A full spray tank with its steel frame weighs about 600 kg. It stands on two rows of four posts, one row over each side wall of the hull. Design the foot that joins one row and fixes it to the deck.

Measure y outward from the machine's middle and x aft from its datum, in mm. The posts are 40 mm square, centred at y 363, x -831, -523, -167 and 101. The hull's wall, 6 thick, stands under the 3 mm deck at y 363. M10 bolts come up from below, outside that wall, through deck holes at y 405, x -700, -350 and 0. On the deck, a heat plate reaches out to y 330, and cable supports begin at y 438.

Count 6 kN down on each foot over bumps, and 1.6 kN lengthways when braking. 600 a year.

The weight should go straight down into the hull's wall, but the bolts can't be there. So the foot is a straight strip under the posts, with lobes that reach out to the bolts.

It is laser-cut from 10 mm S355. The strip is 50 wide and centred on the wall, which leaves 5 mm beside each post for its weld and 8 mm to the heat plate. At 1,002 long it passes the end posts' centres by 35.

Three lobes reach out to y 421, 17 mm short of the cable supports, with 11 mm of steel beyond each hole. The holes are tapped M10 through the full 10 mm, one bolt diameter of thread, so nobody has to hold a nut under a loaded tank frame. Braking puts 1,600 / 3 = 530 N of shear on each bolt, which is little for M10. All outer corners have 10 mm radii.

The part in CadQuery (millimetres):

```python
"""Cradle foot."""

import cadquery as cq

SIDES = (-1, 1)
FLOOR = 3
HULL_T = 6
FOOT_T = 10
HULL_IN = 360
HULL_MID = HULL_IN + HULL_T / 2
CREASE = 915
SUMP_X = -345
SUMP_L = 240
SUMP_W = 400
SUMP_LEDGE = 45
HOPPER_TOP = (-850, 120, 430, CREASE)
HOPPER_FALL = 60
HOPPER_FOOT = (SUMP_X - SUMP_L / 2 - SUMP_LEDGE, SUMP_X + SUMP_L / 2 + SUMP_LEDGE, SUMP_W / 2 + SUMP_LEDGE, CREASE - HOPPER_FALL)
END_RIBS = (HOPPER_TOP[0] - 1, HOPPER_TOP[1] + 1)
SUMP_RIBS = (HOPPER_FOOT[0] + 10, HOPPER_FOOT[1] - 10)
CRADLE_TUBE = 40
FOOT_W = 50
CRADLE_POSTS = sorted(x for e, end, sump in zip(SIDES, END_RIBS, SUMP_RIBS) for x in (end - e * CRADLE_TUBE / 2, sump + e * (FLOOR + CRADLE_TUBE / 2)))
CRADLE_BOLTS = [(x, s * 405) for s in SIDES for x in (-700, -350, 0)]

front, rear, inner, outer = CRADLE_POSTS[0] - 35, CRADLE_POSTS[-1] + 35, HULL_MID - FOOT_W / 2, HULL_MID + FOOT_W / 2
bolts = [p for p in CRADLE_BOLTS if p[1] > 0]
lobes = [p for x, y in bolts[::-1] for p in ((x + 35, outer), (x + 15, y + 16), (x - 15, y + 16), (x - 35, outer))]

foot = (
    cq.Workplane("XY")
    .polyline([(front, inner), (rear, inner), (rear, outer), *lobes, (front, outer)])
    .close()
    .extrude(FOOT_T)
    .edges("|Z")
    .fillet(10)
    .faces(">Z")
    .workplane(origin=(0, 0, FOOT_T))
    .pushPoints(bolts)
    .hole(10)
)

result = foot
```
